We need a folding blade for a two-bladed drone propeller that turns anticlockwise seen from above. The propeller is 381 mm across with 132 mm pitch, and gives 25 N at about 7,000 rpm.

Datum: the blade's pivot, 21 mm from the rotor's axis. There the blade turns on an upright 4.96 mm steel bush, held at both ends. Between its two washers the root has 3.6 mm of height. A fixed boss stands 6.5 mm from the pivot on the side toward the axis, and the blade must swing past it by about 90° either way to fold.

It flies outdoors in light rain and gets knocked in handling. Yearly need: 2,400.

A twisted, cambered shape at 2,400 a year is a case for a mould, with the parting along the leading and trailing edges. Glass-filled nylon gives stiffness and survives knocks.

The blade weighs about 12 g with its centre 91 mm from the axis, so at 7,000 rpm it pulls 0.012 × 0.091 × 733² = 590 N. The root is a 12 mm disc, 3.6 mm thick, with a 5.15 mm eye. On the bush that makes 590 / (4.96 × 3.6) = 33 MPa, and beside the eye 24 MPa. A 6 mm root radius also swings past the boss with 0.5 mm to spare.

The blade leaves the root flat, then widens to 38 mm and takes up its twist. From 46 mm outward it has the full pitch angle, and it tapers to 13.5 mm at the tip. Thickness falls from 3.3 to 1.6 mm. The edges stay at least 0.8 mm thick, so that the mould fills.

The model, in FreeCAD:

```python
"""Propeller blade CCW."""

import math
import FreeCAD as App
import Part
from FreeCAD import Vector


def tan(degrees):
    return math.tan(math.radians(degrees))


DRAFT = 0.7
PROP_D = 381
PROP_PITCH = 132
BLADE_PIVOT = 21
ROOT_R = 6
ROOT_THICK = 3.6
BLADE_BUSH = 5
BLADE_ROWS = [(2, 5, -5, 3.3, 2.6, 0), (7, 5, -5, 3.3, 2.6, 0), (12, 5.5, -5.5, 3.3, 2.4, 0), (18, 7.5, -10, 3.3, 1.7, 0.25), (24, 10, -19, 3.2, 1.1, 0.55),
              (30, 11.5, -25, 3.1, 0.8, 0.8), (38, 12, -26, 3, 0.8, 0.95)]
BLADE_TAPER = (46, 12, -25, 2.85, 0.85, 1), (PROP_D / 2 - BLADE_PIVOT - 0.3, 6, -7.5, 1.6, 1, 1)  # the tip's corners stay inside the disc
BLADE_ROWS += [tuple(a + (b - a) * k / 15 for a, b in zip(*BLADE_TAPER)) for k in range(16)]
CAMBER, EDGE_BULGE, BLADE_EYE = 0.03, 0.25, BLADE_BUSH + 0.15


def spindle(d, below, above):
    """An upright round that has draft both ways from the parting, where it is fullest."""
    slope = tan(DRAFT)
    lower = Part.makeCone(d / 2 + below * slope, d / 2, -below, Vector(0, 0, below))
    upper = Part.makeCone(d / 2, d / 2 - above * slope, above)
    return lower.fuse(upper).removeSplitter()


def blade_line(row, hand):
    """Leading edge, crown of the camber line and trailing edge of one blade section."""
    x, lead, trail, _, _, twist = row
    slope = twist * PROP_PITCH / (2 * math.pi * (x + BLADE_PIVOT))
    nose, tail = Vector(x, hand * lead, lead * slope), Vector(x, hand * trail, trail * slope)
    return nose, (nose + tail) * 0.5 + Vector(0, 0, twist * CAMBER * (lead - trail)), tail


hand = 1

sections = []
for row in BLADE_ROWS:
    nose, crown, tail = blade_line(row, hand)
    half, land, bulge = Vector(0, 0, row[3] / 2), Vector(0, 0, row[4] / 2), Vector(0, hand * EDGE_BULGE, 0)
    aerofoil = [
        Part.Arc(nose + land, crown + half, tail + land),
        Part.Arc(tail + land, tail - bulge, tail - land),
        Part.Arc(tail - land, crown - half, nose - land),
        Part.Arc(nose - land, nose + bulge, nose + land),
    ]
    sections.append(Part.Wire([arc.toShape() for arc in aerofoil]))

blade = Part.makeLoft(sections, True, False, False, 8)  # solid, smooth, open, up to degree 8
blade = blade.fuse(spindle(2 * ROOT_R, -ROOT_THICK / 2, ROOT_THICK / 2))
blade = blade.cut(Part.makeCylinder(BLADE_EYE / 2, ROOT_THICK + 2, Vector(0, 0, -ROOT_THICK / 2 - 1)))

result = blade.removeSplitter()
Part.show(result)
```
